A hinged hood of 2 mm sheet is too thin to hold its hinge screws. This piece backs the sheet at the hinges. Positions are from the hood's lower edge and the sheet's inner face.

- Sheet: flat in this area; the piece is welded to it.
- Side cheeks: inner faces 242 mm apart, also welded to it.
- Hinge screws: four M5 × 12 countersunk screws, 18 mm up, at 43 and 77 mm each side of the middle. They pass 5 mm of hinge and sheet first.
- Knives: 145.3 mm radius about an axis 165 mm back and 42.5 mm up.
- Load: up to 900 N pull on each screw, when someone leans on the open hood.
- No loose nuts, since they could fall among the knives.
- 600 a year.

The screws need thread, and loose nuts are ruled out, so the holes are tapped in a flat steel bar. S235 welds well to the sheet.

The bar is 6 mm thick, which gives 7.5 turns of M5 thread at 0.8 mm pitch; the sheet alone would give 2.5. A 12 mm screw then ends about 1 mm behind the bar. Nearly 14 mm remains between bar and knives.

At 242 mm long it reaches from cheek to cheek and is welded to both, so the pull at the hinges goes into the sides as well as the front sheet. It is 40 mm high, with the row of holes 18 mm from its lower edge.

Sawing, drilling and tapping are all it needs. The threads are masked when the welded hood is painted.

The part in FreeCAD (millimetres):

```python
"""Hood bar."""

import FreeCAD as App
import Part
from FreeCAD import Vector

TOP = 770
SHEET = 2
HOOD_X = 123
HOOD_Z = TOP + 2
HOOD_BAR = (40, 6)
HINGE_X = (-60, 60)
HINGE_D = 12
HINGE_SCREW, HINGE_PITCH = 14, 34  # countersunk screws under the paint
HINGE_Z = TOP + HINGE_D / 2
HINGE_HOLES = [x + s * HINGE_PITCH / 2 for x in HINGE_X for s in (-1, 1)]

bar = Part.makeBox(
    2 * (HOOD_X - SHEET), HOOD_BAR[1], HOOD_BAR[0], Vector(-(HOOD_X - SHEET), 0, 0)
)
for x in HINGE_HOLES:
    bar = bar.cut(
        Part.makeCylinder(
            5 / 2,
            HOOD_BAR[1] + 2,
            Vector(x, -1, HINGE_Z + HINGE_SCREW - HOOD_Z),
            Vector(0, 1, 0),
        )
    )

result = bar
Part.show(result)
```
